This housing plugs a leak-sensing cable into a board header, whose datum is its rim and the centre of its 2 × 2 pins (0.64 mm square, 3.00 mm pitch). Pockets are 2.65 mm square and 6.7 mm deep; 0.7 mm fills block both lower corners of the upper left pocket and the outer lower corner of each lower one, seen from the wire side. A catch stands 3.43 to 4.83 mm above centre, its locking face 3.0 mm inside the rim. Two contacts sit in the upper row: 1.4 mm square boxes, floor down and its long edges rounded to 0.45 mm, starting 3.4 mm inside the rim, beams reaching 5.7 mm inside, side springs opening to 2.04 mm and ending 2.6 mm behind the rim, tails 7.3 mm behind. It holds 30 N latched and 13 N a contact, releases below 10 N of thumb force, offers a finger grip, fits 10 × 13 mm, and is V-0 at 85 °C; 100,000 a year.

The latch must survive 30 N yet yield to a thumb, so it is a fork. Its lower tine, a leaf tapering from 0.8 to 0.5 mm, keeps its middle within 0.14 mm of the line of pull, so a pull bends it little; the upper tine is the thumb's lever. The hook overlaps the catch by 0.68 mm, and a heel lands on the leaf's post to stop overtravel.

V-0 nylon is injection moulded along the towers, with one slide for the latch and one from below for the spring slots. The 6.5 mm towers are 2.55 mm square at the root, 0.05 mm clear a side, and chamfered to match the fills.

Each mouth funnels the pin from 1.4 mm into a 0.76 mm window, whose wall shields the beams. A floor step stops the contact going too far, and the bore's rounded floor refuses it upside down. Ears add 0.75 mm a side for the fingers, giving 8.35 mm overall.

The model, in CadQuery:

```python
"""Plug housing. x runs back from the towers' tips, which sit 6.5 mm inside the header's rim when mated; y and z start at the centre of its pins."""

import math

import cadquery as cq

PITCH, PLUG_L, PLUG_W, DRAFT = 3.0, 14.0, 6.85, 0.5
TOWER, TOWER_L, TOWER_DRAFT, KEY = 2.55, 6.5, 0.9, 0.7  # more draft stiffens the steel between the towers
EAR, EAR_L, TOWER_LEAD, MOUTH = 0.75, 1.4, 0.1, 1.4
WINDOW, FUNNEL_L, FRONT_T = 0.76, 0.4, 0.6  # each mouth funnels the pin into a window that shields the beams' tips
BORE, BORE_R, EDGE_R, ENTRY = 1.5, 0.55, 0.1, 0.2  # its round floor takes the contact one way up only
STOP_X, STOP_Z = 3.0, -0.45  # a step in the floor stops the contact's box
SLOT_X, LEDGE_X, SLOT_Y, SLOT_W, SLOT_Z = 7.0, 9.2, 0.95, 0.5, 2.4  # the lances spring into slots that are cored from below
LATCH_W, NOSE_X, HOOK_X, PAD_X, TAIL_X = 3.7, 1.4, 3.4, 12.0, 13.2
HOOK_Z, ARM_Z, BACK_Z, PAD_Z = 4.15, 4.95, 6.25, 6.85
ARM_END, FORK_X, WAIST_X, POST_X, LEVER_Z = 7.0, 9.2, 11.4, 12.1, 5.4
HEEL_Z, HEEL_RISE = 4.95, 0.25  # the heel lands flat on the leaf's post, which takes all further thumb force
HOOK_R, NOTCH_R, BLEND_R = 0.3, 0.22, 1.5
LEAF_Z, LEAF_T, FORK_T = 4.1, 0.5, 0.8  # the leaf lies just under the line of pull, which stretches it and draws the hook down


def cavities():
    bore = (
        cq.Sketch()
        .rect(BORE, BORE)
        .vertices("<Y").fillet(BORE_R)
        .reset()
        .vertices(">Y").fillet(EDGE_R)
        .reset()
    )
    room = (
        cq.Workplane("YZ", origin=(FRONT_T, 0, 0))
        .placeSketch(bore)
        .extrude(PLUG_L - FRONT_T, taper=-DRAFT)
    )
    step = cq.Workplane("XY", origin=(0, 0, STOP_Z - BORE)).box(STOP_X, PITCH, BORE, centered=(False, True, False))
    sections = [
        cq.Sketch().rect(size, size).vertices().fillet(EDGE_R).reset().moved(cq.Location(cq.Vector(0, 0, x)))
        for x, size in ((0, MOUTH), (FUNNEL_L, WINDOW), (FRONT_T, WINDOW))
    ]
    funnel = cq.Workplane("YZ").placeSketch(*sections).loft(ruled=True)
    room = room.cut(step).union(funnel)
    return [room.translate((0, y * PITCH / 2, z * PITCH / 2)) for y in (-1, 1) for z in (-1, 1)]


def lance_slots(depth):
    spread = 2 * depth * math.tan(math.radians(DRAFT))
    return (
        cq.Workplane("XY", origin=((SLOT_X + LEDGE_X) / 2, 0, SLOT_Z - depth))
        .pushPoints([(0, row * PITCH / 2 + side * SLOT_Y) for row in (-1, 1) for side in (-1, 1)])
        .rect(LEDGE_X - SLOT_X + spread, SLOT_W + spread)
        .extrude(depth, taper=DRAFT)
    )


# body and finger ears
back = cq.Workplane("YZ", origin=(PLUG_L, 0, 0))
plug = back.rect(PLUG_W, PLUG_W).extrude(-(PLUG_L - TOWER_L), taper=DRAFT)
ears = (
    cq.Workplane("YZ", origin=(PLUG_L, 0, 0))
    .rect(PLUG_W + 2 * EAR, PLUG_W)
    .extrude(-EAR_L, taper=DRAFT)
)
plug = plug.union(ears)

towers = []
for y, z, keyed in ((-1, -1, "<X and <Y"), (1, -1, ">X and <Y"), (-1, 1, "<Y"), (1, 1, None)):
    tower = cq.Sketch().rect(TOWER, TOWER)
    if keyed:
        tower = tower.vertices(keyed).chamfer(KEY).reset()  # keys against the wrong way round
    towers.append(tower.moved(cq.Location(cq.Vector(y * PITCH / 2, z * PITCH / 2, 0))))
plug = plug.union(
    cq.Workplane("YZ", origin=(TOWER_L, 0, 0)).placeSketch(*towers).extrude(-TOWER_L, taper=TOWER_DRAFT)
)
plug = plug.faces("<X").edges().chamfer(TOWER_LEAD)

deck = PLUG_W / 2 - 0.02
outline = [
    (NOSE_X, ARM_Z + 0.2), (HOOK_X - 0.5, HOOK_Z), (HOOK_X, HOOK_Z), (HOOK_X, ARM_Z), (ARM_END, ARM_Z),  # lead-in, hook and arm
    (FORK_X - 0.4, LEAF_Z), (POST_X, LEAF_Z), (POST_X, deck), (POST_X - 1, deck - 0.1), (PLUG_L, deck - 0.1),  # under the leaf; post
    (PLUG_L, LEAF_Z + LEAF_T), (WAIST_X, LEAF_Z + LEAF_T), (FORK_X, LEAF_Z + FORK_T), (FORK_X, LEVER_Z),  # over the leaf; fork
    (PAD_X - 1, LEVER_Z), (PAD_X, HEEL_Z), (TAIL_X, HEEL_Z + HEEL_RISE),  # lever and heel
    (TAIL_X, PAD_Z), (PAD_X, PAD_Z), (PAD_X - 1, BACK_Z), (NOSE_X, BACK_Z - 0.1),  # pad and back
]
latch = cq.Sketch().polygon([*outline, outline[0]])
for radius, corners in (
    (NOTCH_R, [(POST_X, LEAF_Z), (POST_X, deck), (FORK_X, LEAF_Z + FORK_T), (FORK_X, LEVER_Z)]),
    (HOOK_R, [(HOOK_X, ARM_Z), (NOSE_X, BACK_Z), (PAD_X, PAD_Z)]),
    (BLEND_R, [(ARM_END, ARM_Z), (WAIST_X, LEAF_Z + LEAF_T), (PAD_X - 1, LEVER_Z), (PAD_X - 1, BACK_Z)]),
):
    for x, z in corners:
        latch = latch.vertices(cq.selectors.NearestToPointSelector((x, z, 0))).fillet(radius).reset()
plug = plug.union(cq.Workplane("XZ").placeSketch(latch).extrude(LATCH_W / 2, both=True))

for cavity in cavities():
    plug = plug.cut(cavity)
entries = [edge for face in plug.faces(">X").vals() for wire in face.innerWires() for edge in wire.Edges()]
plug = plug.newObject(entries).chamfer(ENTRY)
plug = plug.cut(lance_slots(PLUG_W))

result = plug
```
